This ring seals the vent cap of a drone's spray tank. The neck's flat rim is 54 mm inside and 63.6 mm outside; the cap's pocket is 64.2 mm across and leaves 2 mm above the rim when the cap is shut. The ring must stay in the pocket when the cap is off. The cap is turned by hand, often and with gloves. Liquid slops against the seal, without pressure. 400 a year, plus spares.

Only a hand shuts this cap, and there is no pressure, so softness matters more than strength. Solid rubber would need far more torque for the same squeeze. I take closed-cell foam, which does not soak up the liquid.

The sheet is 3 mm thick and is pressed to 2 mm. That 1 mm takes up an uneven rim and a cap that is not turned quite home.

The ring is 64.8 mm outside, about 0.6 mm more than the top of the pocket, so it holds itself there without glue and can be changed by hand. Its 54 mm bore matches the neck's, which uses the rim's full width of 4.8 mm. A steel-rule die cuts it from sheet in one stroke.

The part in FreeCAD (millimetres):

```python
"""Vent gasket."""

import FreeCAD as App
import Part
from FreeCAD import Vector

VENT_D = 68
VENT_BORE = 54
NECK_PITCH = 3
CAP_GASKET_T = 2
FOAM_SQUEEZE = 1


def cap_core(thread):
    return thread / 2 - 0.54 * NECK_PITCH


outer = 2 * cap_core(VENT_D)
inner = VENT_BORE
height = CAP_GASKET_T + FOAM_SQUEEZE

piece = Part.makeCylinder(outer / 2, height)
piece = piece.cut(Part.makeCylinder(inner / 2, height))

result = piece
Part.show(result)
```
